In a microscope condenser the polarizer's ring goes into the body from below, and this part, fitted from above, must carry it so that it turns without end, and give a lock screw something to clamp. With heights from a greased, anodised aluminium step where the body's bore opens from 36 to 39 mm, the ring is 35.9 mm across, ends level with the step and has an M32 x 0.5 thread 4.5 mm deep in its top; the iris closes the recess at 4.4 mm, the M3 lock screw comes in radially at 2 mm, the ring can lift 0.1 mm, and light needs 28 mm clear. Allow for a 50 N pull on the ring and about 100 N mm/(0.2 × 3 mm) = 170 N from the lock screw, indoors at 10 to 40 °C; the yearly number is 2,000.

The ring hangs on a flange that bears all round, so no retaining screw has to pass through the body. The flange is 38.6 mm across and overlaps the step by 1 mm inside its chamfer. A 50 N pull spreads over about π × 37 × 1 = 116 mm², only 0.4 MPa. Brass C360 runs well on the greased, anodised step and turns cleanly.

The rim keeps 0.2 mm from the recess wall, so the ring's closer fit in the 36 mm bore does the guiding. The flange is 4 mm high: between its chamfers 3.4 mm of plain rim takes the whole M3 screw tip, and 0.4 mm stays free under the iris, or 0.3 mm with the ring lifted.

Below it, a 1 mm neck of 31.2 mm lies under the thread's root, so the flange seats flat on the ring. Then come 3 mm of M32 x 0.5 thread, secured with thread lock. Thread and thrust face are cut in one chucking, which keeps them square. Two 2 mm holes in the top take a pin spanner, and the 29 mm bore clears the light.

The part in CadQuery (millimetres):

```python
"""Polarizer nut."""

import cadquery as cq

EDGE = 0.3  # broken edges and lead-ins
NUT_D = 38.6
NUT_H = 4
NUT_L = 4
NUT_BORE = 29
NUT_NECK_D, NUT_NECK_W, SPANNER_CIRCLE, SPANNER_HOLE = 31.2, 1, 34, 2
FILTER_THREAD = 32

flange = cq.Workplane("XY").circle(NUT_D / 2).extrude(NUT_H).edges("%CIRCLE").chamfer(EDGE)
neck = cq.Workplane("XY").circle(NUT_NECK_D / 2).extrude(-NUT_NECK_W)
thread = (
    cq.Workplane("XY", origin=(0, 0, -NUT_NECK_W))
    .circle(FILTER_THREAD / 2)
    .extrude(-(NUT_L - NUT_NECK_W))
    .faces("<Z")
    .edges()
    .chamfer(EDGE)
)

result = (
    flange.union(neck)
    .union(thread)
    .faces(">Z")
    .workplane(origin=(0, 0, NUT_H))
    .hole(NUT_BORE)
    .pushPoints([(SPANNER_CIRCLE / 2, 0), (-SPANNER_CIRCLE / 2, 0)])
    .hole(SPANNER_HOLE, SPANNER_HOLE)
)
```
